The ball screw of a camera lift stands on one bearing at its foot. The bearing hangs in an aluminium housing that is open below and screwed down to a steel floor plate. A part is missing between plate and bearing. All heights are from the plate.

- Bearing: 40 mm outside, 17.5 mm high. Only its outer ring may be touched, outside 33 mm diameter.
- Housing: 40 mm bore; its shoulder bears on the top of the outer ring at 31.5 mm. At that height its foot is 0.3 mm clear of the plate, and it must stay clear.
- Inside, a locknut of 28 mm diameter turns with the screw, from 8 to 14 mm, at up to 1,800 rpm.
- Four screws pull the housing down with up to 30 kN in all. The lift adds up to 4 kN.
- 60 a year.

All the clamping force goes through this part: the housing pushes on the bearing, the bearing on the ring, the ring on the plate. Its height follows as 31.5 − 17.5 = 14 mm. If it were more than 0.3 mm short, the housing's foot would land on the plate and the bearing would be loose.

A ring of 33 mm bore and 39.8 mm outside touches only the outer ring, drops into the 40 mm housing without a press, and stays 2.5 mm clear of the spinning nut. After its small chamfers the end face has about 295 mm². The 34 kN then presses with 115 MPa, half the yield of a mild steel plate.

I turn it from C45 and face both ends parallel in one clamping, since a wedge here would lean the screw. Aluminium would survive the pressure but with little over twice in hand, and for a piece this small the price is no argument.

CAD program (build123d, mm):

```python
"""Thrust ring."""

from build123d import *

THRUST = (17, 40, 17.5)
THRUST_Z = 14


def outline(points, plane=Plane.XY, radius=0):
    with BuildSketch(plane) as sketch:
        Polygon(*points, align=None)
        if radius:
            fillet(sketch.vertices(), radius)
    return sketch.sketch


def half_section(points):
    """The section of a round piece from (diameter, z) or (diameter, z, chamfer) corners."""
    corners = [Vector(p[0] / 2, p[1]) for p in points]
    path = []
    for k, corner in enumerate(corners):
        if len(points[k]) == 3:
            path += [corner + (other - corner).normalized() * points[k][2] for other in (corners[k - 1], corners[(k + 1) % len(corners)])]
        else:
            path.append(corner)
    return outline([(p.X, p.Y) for p in path], Plane.XZ)


with BuildPart() as part:
    revolve(half_section([(33, 0, 0.3), (THRUST[1] - 0.2, 0, 0.5), (THRUST[1] - 0.2, THRUST_Z, 0.5), (33, THRUST_Z, 0.3)]), Axis.Z)

result = part.part
```
